A robot's milling spindle lies in a half-round aluminium seat, and this cap closes the other half. The datum is the spindle's axis, with levels running back from its nose.

The spindle body is 150 mm round, and its larger collar rests against the clamp at level 25. The grip ends at level 100. The seat's split face lies 1 mm behind the axis and is 244 mm wide. It has four M12 threads, 102 mm to each side, at levels 44 and 81. From level 102 on, a shroud covers the spindle.

The spindle weighs 58 kg, turns with 26 Nm, at peak 35, and takes cutting forces of 540 N, at peak 730. It must be held evenly and must not be squeezed out of round. It should come out without moving the seat. Chips and coolant reach the part. 100 a year.

Even grip calls for a stiff cap and light screws. Friction is ample: with only 5 kN in each of four screws, the two halves hold 0.15 × 2 × 20 kN × 0.075 m = 450 Nm, against 35 at peak. So each screw is set to 0.2 × 5 kN × 12 mm = 12 Nm and no more: the 80 Nm that an M12 commonly gets would squeeze the spindle over six times as hard. Screws this light would shake loose in milling, so they are set with threadlocker.

The cap is an A356 sand casting without a core, drawn along the spindle's axis. It is 47 mm thick over the crown, so it hardly bends. The seat is bored to 150 mm over the full 75 mm length, and the nose face is milled for the collar.

Its split face stays 1 mm ahead of the axis. With the seat's own 1 mm, that leaves a 2 mm gap, and the screws always pull on the spindle, never face on face.

The lugs are 65 mm high. The screw heads sink 16 mm into them, away from chips, and keep 49 mm of metal underneath. With shroud and lines off, undoing four screws frees the spindle forwards. Its 58 kg must hang in a sling before the first screw is loosened, as nothing else holds it in the seat.

The part in CadQuery (millimetres):

```python
"""Spindle clamp cap."""

import cadquery as cq

STOCK = 3  # on cast faces that are machined
LEAD = 1  # lead-in chamfers
CLEAR = 13.5
COUNTERBORE = 20
SPINDLE = 75
COLLAR = (104, 25, 100)
CLAMP_SLIT = 1
LUG, LUG_SCREWS = (-52, 66, 122), [(y, z) for y in (-102, 102) for z in (44, 81)]
CAP_BLOCK, CAP_GRIP = (122, 58), 50


def outline(points):
    """A sketch through points; a third number rounds that corner."""
    flat = [p[:2] for p in points]
    sketch = cq.Sketch().polygon(flat + flat[:1])
    for x, y, radius in (p for p in points if len(p) == 3):
        sketch = sketch.vertices(cq.selectors.NearestToPointSelector((x, y, 0))).fillet(radius).reset()
    return sketch


def inset(points, by):
    """An outline with every side moved inward."""
    flat = [cq.Vector(*p[:2]) for p in points]
    normals = [cq.Vector(0, 0, 1).cross(b - a).normalized() for a, b in zip(flat, flat[1:] + flat[:1])]
    shifted = [p + (normals[k - 1] + normals[k]) * (by / (1 + normals[k - 1].dot(normals[k]))) for k, p in enumerate(flat)]
    return [(q.x, q.y, *(max(r - by, 2) for r in p[2:])) for p, q in zip(points, shifted)]


def clamp_cap_outline():
    side = [(CLAMP_SLIT - STOCK, LUG[2]), (LUG[1], LUG[2], 8), (LUG[1], 88, 12), (CAP_BLOCK[0] - 20, CAP_BLOCK[1] + 14, 8), (CAP_BLOCK[0], CAP_BLOCK[1] - 10, 8)]
    return [*((p[0], -p[1], *p[2:]) for p in side), *side[::-1]]


_, low, high = COLLAR

body = (
    cq.Workplane("XY")
    .placeSketch(
        outline(inset(clamp_cap_outline(), 1.5)).moved(cq.Location(cq.Vector(0, 0, low - STOCK))),
        outline(clamp_cap_outline()).moved(cq.Location(cq.Vector(0, 0, high))),
    )
    .loft(ruled=True)
)

# split face
split_face = (
    cq.Workplane("XY")
    .box(STOCK + 1, 2 * LUG[2] + 20, high, centered=(False, True, False))
    .translate((CLAMP_SLIT - STOCK - 1, 0, (low + high) / 2 - high / 2))
)

# nose face
nose_face = cq.Workplane("XY", origin=(0, 0, low)).rect(300, 300).extrude(-STOCK - 1)

# spindle seat, with its lead-in
spindle_seat = (
    cq.Workplane("XZ")
    .polyline([
        (0, low - 1),
        (SPINDLE + LEAD + 1, low - 1),
        (SPINDLE, low + LEAD),
        (SPINDLE, high + 0.5),
        (0, high + 0.5),
    ])
    .close()
    .revolve(360, (0, 0, 0), (0, 1, 0))
)

body = body.cut(split_face).cut(nose_face).cut(spindle_seat)

# clamp screws
result = (
    body.copyWorkplane(cq.Workplane("YZ", origin=(LUG[1] + 14, 0, 0)))
    .pushPoints(LUG_SCREWS)
    .cboreHole(CLEAR, COUNTERBORE, LUG[1] + 14 - CAP_GRIP)
)
```
